- Tells the buyer the type and bore size of the spare inside a small clear box.
- Goes on the box's front wall: polystyrene, leaning 0.5° from upright, 17 mm high, flat over the middle 24 mm between rounded corners.
- A window 7.8 mm wide in that wall reaches 2.5 mm above the foot and must stay open.
- The contents show through the clear neck above that wall, which must not be covered.
- Handled dry; put on by hand, so it may land 1 mm off.
- One per box, 8,000 a year.

A plain rectangle of self-adhesive paper, 20 by 9 mm and 0.1 mm thick, is enough for a line or two of print.

The width follows from the flat: 20 mm on 24 mm leaves 2 mm at each side, so a label stuck 1 mm off still does not run onto a rounded corner and lift. In height, 9 mm leaves 8 mm of the wall to share. Centred 9.7 mm above the foot, the label clears both the window and the top edge by more than 2.5 mm.

It ends below the top of the wall, so the neck above still shows the contents. Square corners and straight edges let a simple steel-rule die cut it from sheet.

The part in CadQuery (millimetres):

```python
"""Label, drawn lying flat.

The origin is the middle of its sticky back, 9.7 mm above the box's foot once stuck on;
y then points up the wall and z out of it.
"""

import cadquery as cq

LABEL_WIDTH = 20
LABEL_HEIGHT = 9
LABEL_THICKNESS = 0.1

result = cq.Workplane("XY").box(
    LABEL_WIDTH, LABEL_HEIGHT, LABEL_THICKNESS, centered=(True, True, False)
)
```
